When our floor robot docks, the station pushes on its charging contacts with up to 200 N. This part takes that push from the plastic contact block and hands it to four posts on the frame. We need 1,500 a year.

Datum is the middle of the block, seen from the front. The block's rear rim measures 130 by 72 mm and must be supported. It has M4 screw tabs 43 mm above and below the middle, and two 8.4 mm spigots, 73 mm left and right, that reach back past the rim. Cable lugs and screw heads fill the middle, 87 by 57 mm.

The posts have M4 threads 71 mm to each side, at 36 mm above and 64 mm below the middle. Their ends lie 4 mm behind the rim. Splashes of water are possible.

The 4 mm between rim and posts sets the thickness, and a flat steel plate fills it. It measures 159 by 124 mm, enough to take in all four posts.

A 100 by 62 mm opening clears the lugs and screws, and still leaves the block's rim lying on steel all round. Slots 12 mm wide, open to the sides, let the two spigots pass.

The weakest place is the strip above the opening, 20 mm high, or 16 mm beside its threaded hole. Even with the whole push at its mid-span, 200 N × 142 / 4 = 7.1 N m acts on 43 mm³, about 166 MPa. S235 yields at 235 MPa.

The outline is laser cut; the holes are drilled in a jig. The tabs get M4 threads in the plate itself. The post holes are countersunk, so that no head stands forward. The plate is tumbled and powder coated, with plugs in the two M4 threads, which the powder would clog.

The model, in CadQuery:

```python
"""Contact plate. The contact block's rim lies on it, so that the station pushes on the frame and not on the front panel.
The origin lies on the floor under the robot's axle, with the nose toward -y and z up; the middle of the block's face is at (0, -592, 485)."""

import cadquery as cq

CONTACT_Z, CONTACT_W, CONTACT_H, CONTACT_Y, CONTACT_SCREW_X = 485, 130, 72, -592, 73
CONTACT_D, CONTACT_TAB, CONTACT_PLATE_T, CONTACT_POST_X, CONTACT_POST_Z = 13, 43, 4, 71, (421, 521)  # the block stands on a steel plate and four posts
BULKHEAD_Y = -475
SIDES = (1, -1)  # the machine's left, then its right


def front(y):
    """The upright plane at y, seen from the nose: its axes are x and z, and it faces -y."""
    return cq.Workplane("XZ", origin=(0, y, 0))


CONTACT_TABS = [(0, CONTACT_Z + s * CONTACT_TAB) for s in SIDES]
CONTACT_POST_L = BULKHEAD_Y - CONTACT_Y - CONTACT_D - CONTACT_PLATE_T
CONTACT_PLATE_SCREWS = [(s * CONTACT_POST_X, z) for s in SIDES for z in CONTACT_POST_Z]


def contact_plate_blank():
    low, high = CONTACT_POST_Z[0] - 9, CONTACT_Z + CONTACT_TAB + 8
    back = BULKHEAD_Y - CONTACT_POST_L
    sheet = (
        front(back)
        .center(0, (low + high) / 2)
        .rect(2 * CONTACT_POST_X + 17, high - low)
        .extrude(CONTACT_PLATE_T)
        .edges("|Y")
        .fillet(8)
    )
    window = (
        front(back)
        .center(0, CONTACT_Z)
        .rect(CONTACT_W - 30, CONTACT_H - 10)
        .extrude(CONTACT_PLATE_T)
        .edges("|Y")
        .fillet(5)
    )
    slots = (
        front(back)
        .pushPoints([(s * (CONTACT_SCREW_X + 7), CONTACT_Z) for s in SIDES])
        .slot2D(26, 12)
        .extrude(CONTACT_PLATE_T)
    )
    return sheet.cut(window).cut(slots)  # clear of the bars' screws and lugs


face = front(CONTACT_Y + CONTACT_D)
result = (
    contact_plate_blank()
    .copyWorkplane(face)
    .pushPoints(CONTACT_TABS)
    .hole(4)
    .copyWorkplane(face)
    .pushPoints(CONTACT_PLATE_SCREWS)
    .cskHole(4.5, 8.96, 90)
)
```
